A small gearmotor turns a lead screw that lowers a drone's legs. At the end of that stroke the nut runs against stops and pulls the screw away from the motor. This part has to hold the screw back.
- It sits on a flat bracket wall, which is the datum.
- On the wall lies a thrust washer, 9 mm across and 1 mm thick. On that runs the screw's flange, 12 mm across and 1.5 mm thick. Beyond the flange the screw's hub is 10 mm across.
- The motor is behind the wall, and its four M2.5 screws, on a 17 mm circle, come through from this side.
- Room: 18 mm wide and 6.8 mm high.
- Load: motor stall of 0.2 N·m on a 1 mm pitch, at about 25% efficiency, for a moment each time.
- The steel flange turns against it. 200 a year.

Stall gives 0.25 × 2π × 0.2 / 0.001 = 314 N. The flange can bear only on the ring between the plate's 10.2 mm hole and its own 12 mm rim, which is 31 mm². That makes 10 MPa, briefly and at low speed, which free-machining brass stands against steel without a separate washer.

The plate is a milled square, 17 mm wide and 5 thick. A recess 12.3 mm across and 2.6 deep takes washer and flange, which together are 2.5 mm high. The screw is thus held with 0.1 mm of float and never pinched. A lip 2.4 mm thick remains over the flange.

The motor's own four screws clamp the plate, so it needs no others. Their 2.7 mm holes sit in the corners, with about 1 mm of brass left toward the recess. That is why the plate is square and not round.

The part in CadQuery (millimetres):

```python
"""Thrust plate. Holds the lead screw by its flange while the nut runs against the stops."""

import cadquery as cq

SCREW_FLANGE = (12, 1.5)
THRUST_PLATE = (17, 5)
THRUST_WASHER = (4.2, 9, 1)
GEARMOTOR_PCD = 17

size, thickness = THRUST_PLATE
keeper = (
    cq.Workplane("XY")
    .box(size, size, thickness, centered=(True, True, False))
    .edges("|Z")
    .fillet(2.5)
    .faces("<Z")
    .workplane(origin=(0, 0, 0))
    .cboreHole(10.2, SCREW_FLANGE[0] + 0.3, THRUST_WASHER[2] + SCREW_FLANGE[1] + 0.1)
    .polarArray(GEARMOTOR_PCD / 2, 45, 360, 4)
    .hole(2.7)
)

result = keeper
```
